- At each end of a slicing machine, slabs pass under a rail. This part fills the opening beside the slab, so that a hand can't follow it in. 24 a year.
- Datum: y = 0 at the inner face of the conveyor's side, positive toward the belt's middle; z = 0 on the belt.
- The edge of the slab's lane can be set from y = 62 to 99, and the part must follow it.
- It is bolted to the inside of an upright sheet rim that spans y = -93 to -9. The rim has two level slots for M6 bolts, at z = 25 and 60, in which the bolts travel from y = -70 to -33.
- At the infeed end it passes through a notch in the conveyor's side, 7 wide along the belt, with its floor at z = 5.
- The rail's underside is at z = 81.6.
- Load: a 50 N push at the lane's edge. Hosed daily.

The 7 mm notch calls for a flat plate, so I laser-cut it from 3.04 mm 304 stainless: 142 mm long, 71 mm high, with 4 mm corner radii.

Its lower edge runs 7 mm above the belt and 2 mm above the notch's floor. The upper edge stays 3.6 mm under the rail. The length takes the inner edge to the widest lane with the bolts at the outer ends of their slots. Slid in by 37 mm, the plate still overlaps the rim by about 34 mm, so no gap opens behind it.

Two 6.6 mm holes, 35 mm apart, keep it upright. The worst case is a push from outside, with 132 mm from the bolts to the edge: 50 × 132 over the section through the holes gives about 74 MPa, well within 304's yield.

CAD program (FreeCAD, mm):

```python
"""Throat plate. Slides on the sheet rim as the lane is set, and leaves no way in beside the slab.
Drawn flat about its own centre: x here is the brief's y, and y here is its z. At the widest lane the centre lies at the brief's y = -9, z = 42.5."""

import FreeCAD as App
import Part
from FreeCAD import Vector

GAUGE = 3.04
PLATE = 6.35
TUBE_64 = 63.5
CLEAR = {4: 4.5, 5: 5.5, 6: 6.6, 8: 9, 10: 11, 12: 13.5, 14: 15.5}
ROW = 980  # from the front legs to the rear legs
MID = ROW / 2
HALF_LEG = TUBE_64 / 2
LEG_TOP = 880
BEAM_H = 101.6
DECK = LEG_TOP + BEAM_H
BELT_TOP = 900
BED_W = 730  # between the side plates
SIDE_Y = MID - BED_W / 2
LANE = 606
GUIDE_SLIDE = 37
THROAT_Y = (45, MID - LANE / 2)
THROAT_Z = (BELT_TOP + 7, DECK - 3.6)
THROAT_BOLTS = 35
FILLER_W = SIDE_Y - PLATE - HALF_LEG - 3
FILLER_Y = HALF_LEG + FILLER_W / 2


def span(ends):
    return ends[-1] - ends[0]


def middle(ends):
    return (ends[0] + ends[-1]) / 2


def flat_plate(width, height, t, *drilled, radius=0):
    """A centred plate with groups of holes, each (diameter, points)."""
    plate = Part.makeBox(width, height, t, Vector(-width / 2, -height / 2, 0))
    if radius:
        corners = [e for e in plate.Edges if e.BoundBox.ZLength > t / 2]
        plate = plate.makeFillet(radius, corners)
    for d, points in drilled:
        for x, y in points:
            plate = plate.cut(Part.makeCylinder(d / 2, t + 2, Vector(x, y, -1)))
    return plate


THROAT_BOLT_Y, THROAT_BOLT_Z = FILLER_Y - GUIDE_SLIDE / 2, [middle(THROAT_Z) + side * THROAT_BOLTS / 2 for side in (-1, 1)]

bolts = [(THROAT_BOLT_Y - middle(THROAT_Y), z - middle(THROAT_Z)) for z in THROAT_BOLT_Z]

result = flat_plate(span(THROAT_Y), span(THROAT_Z), GAUGE, (CLEAR[6], bolts), radius=4)
Part.show(result)
```
